A small robot's driven wheel needs a short shaft between its coupling and its hub, 80 a year. Stations run outward from the hull's axle plate: a coupling hub with a 12 mm bore and a 4 mm keyway covers 7.5 to 21.5; two 6003 bearings (17 × 35 × 10) stand at 25 to 35 and 43 to 53 with a loose spacer between them; the wheel hub, bore 15 with a 5 mm keyway, runs from 53 to 82 and is drawn against the outer bearing's inner ring by an M6 screw from outside. The wheel's middle is at 75. It carries 130 N, somewhat more than half the robot's weight of 223 N, and up to 10 N·m in both directions.

Everything on this shaft is round and coaxial, so it is turned from C45 bar. The diameters step down both ways from one collar, and each part slides on from its own end.

The collar, 21 mm across and 3.5 long, stops the inner bearing at station 25 and the coupling at 21.5. The bearing seat is 17.01 mm, a light press. It ends at 52.5, half a millimetre short of the outer bearing's face, so the wheel hub clamps the rings and not the shoulder. For the same reason the shaft ends at 81, 1 mm inside the hub.

Keyseats for a 4 × 12 and a 5 × 22 key are milled in. In torsion, the weakest place is the 12 mm end under its 2.5 mm deep keyseat: 10 N·m on the remaining 9.5 mm gives about 59 MPa, which is low for C45. The outer end is tapped M6, 13 deep. Zinc plating, with the fits masked, keeps off rust.

The model, in FreeCAD:

```python
"""Wheel shaft."""

import math

import FreeCAD as App
import Part
from FreeCAD import Vector

B6003 = (17, 35, 10)
DRIVE_SEATS = (25, 43)
STUB_D, COLLAR_D, COLLAR_FROM = 12, 21, 21.5  # the shaft's inner end
SHAFT_END_D, SHAFT_TO, SHAFT_THREAD = 15, 81, 13
COUPLING_HUB = 14
STUB_KEY, HUB_KEY = (4, 12, 14.5), (5, 22, 67)  # DIN 6885 A: width, length, station of the middle
LEAD_IN = 0.5
SLIP = 0.03
TIGHT = 0.01
PITCH = {3: 0.5, 4: 0.7, 5: 0.8, 6: 1, 12: 1.75}


def tan(angle):
    return math.tan(math.radians(angle))


def revolved(*corners):
    """A solid turned about z from a half section, given as (radius, z)."""
    points = [Vector(r, 0, z) for r, z in corners]
    section = Part.Face(Part.makePolygon(points + points[:1]))
    return section.revolve(Vector(0, 0, 0), Vector(0, 0, 1), 360)


def tapped(top, d, depth):
    """Blind tapped hole, drilled three pitches deeper than its thread."""
    pitch = PITCH[d]
    core, floor = round(d - pitch, 1) / 2, -depth - 3 * pitch
    hole = revolved((0, 0), (d / 2, 0), (d / 2, -depth), (core, -depth), (core, floor), (0, floor - core * tan(20)))
    return hole.translated(Vector(0, 0, top))


def slot(x, z, length, width, depth):
    """Round-ended slot along z, cut to this depth on both sides of x."""
    r, x0 = width / 2, x - depth
    low, high = z - length / 2 + r, z + length / 2 - r
    a, b = Vector(x0, -r, low), Vector(x0, -r, high)
    c, d = Vector(x0, r, high), Vector(x0, r, low)
    outline = Part.Wire([
        Part.LineSegment(a, b).toShape(),
        Part.Arc(b, Vector(x0, 0, high + r), c).toShape(),
        Part.LineSegment(c, d).toShape(),
        Part.Arc(d, Vector(x0, 0, low - r), a).toShape(),
    ])
    return Part.Face(outline).extrude(Vector(2 * depth, 0, 0))


def keyseat_depth(key):
    return key[0] / 2 + 0.5


HUB_FROM = DRIVE_SEATS[1] + B6003[2]
STUB_FROM = COLLAR_FROM - COUPLING_HUB

stub, seat, end = STUB_D - SLIP, B6003[0] + TIGHT, SHAFT_END_D - SLIP
shaft = revolved(
    (0, STUB_FROM),
    (stub / 2 - LEAD_IN, STUB_FROM), (stub / 2, STUB_FROM + LEAD_IN),
    (stub / 2, COLLAR_FROM), (COLLAR_D / 2, COLLAR_FROM),
    (COLLAR_D / 2, DRIVE_SEATS[0]), (seat / 2, DRIVE_SEATS[0]),
    (seat / 2, HUB_FROM - 0.5 - LEAD_IN), (seat / 2 - LEAD_IN, HUB_FROM - 0.5),
    (end / 2, HUB_FROM - 0.5),
    (end / 2, SHAFT_TO - LEAD_IN), (end / 2 - LEAD_IN, SHAFT_TO),
    (0, SHAFT_TO),
)
for d, key in ((STUB_D, STUB_KEY), (SHAFT_END_D, HUB_KEY)):
    shaft = shaft.cut(slot(d / 2, key[2], key[1], key[0], keyseat_depth(key)))
shaft = shaft.cut(tapped(SHAFT_TO, 6, SHAFT_THREAD))

result = shaft
Part.show(result)
```
